- A small indoor drone holds its height by air pressure. Gusts from its rotors must not reach the pressure sensor directly, yet slow changes in pressure must.
- Datum: centre of the sensor's top face, z up.
- Sensor: 2.5 x 2 mm, standing 0.95 mm above its circuit board. Its port is 0.7 mm and 0.4 mm off centre.
- Above it, at z 1.8 mm, is a ring-shaped seat on the cover, 3.4 mm outside and 1.4 mm inside.
- With x along the sensor's longer side and the port toward +x and +y, an antenna wire 0.5 mm thick passes the corner at -x, -y. Its axis lies at z 1.65 mm, on an arc of 8.6 mm radius about x 2.7, y 5.6 mm.
- This part arrives with the cover, which comes straight down, and must stay on it when the cover is lifted.
- No outside load; dry air, 5 to 35 C.
- 200,000 a year.

Air has to seep through but not blow through, so I use open-cell foam. A plain block can be die cut from sheet, with adhesive on its upper face to hold it to the seat.

It is 3.5 mm square, which covers the sensor with 0.5 mm to spare on two sides and 0.75 mm on the others. That allows for a block stuck slightly off centre, and the port stays well inside the edge.

The free thickness is 2.5 mm in a 1.8 mm gap. The 0.7 mm squeeze, 28 %, keeps it in contact with the sensor without closing the cells. Uncovered foam ends 0.25 mm above the board. The corners are rounded to 0.8 mm, so that the one beside the antenna wire clears it by 0.05 mm; a square corner would run 0.24 mm into it. A block stuck off centre may touch the wire, but the foam gives way.

CAD program (build123d, mm):

```python
"""Barometer foam before it is squeezed; z = 0 is its underside, 0.7 mm below the sensor's top face."""

from build123d import *

FOAM_W = 3.5
FOAM_T = 2.5
FOAM_CORNER_R = 0.8
width = FOAM_W
length = FOAM_W
thickness = FOAM_T

with BuildPart() as block:
    with BuildSketch():
        RectangleRounded(width, length, FOAM_CORNER_R)
    extrude(amount=thickness)

result = block.part
```
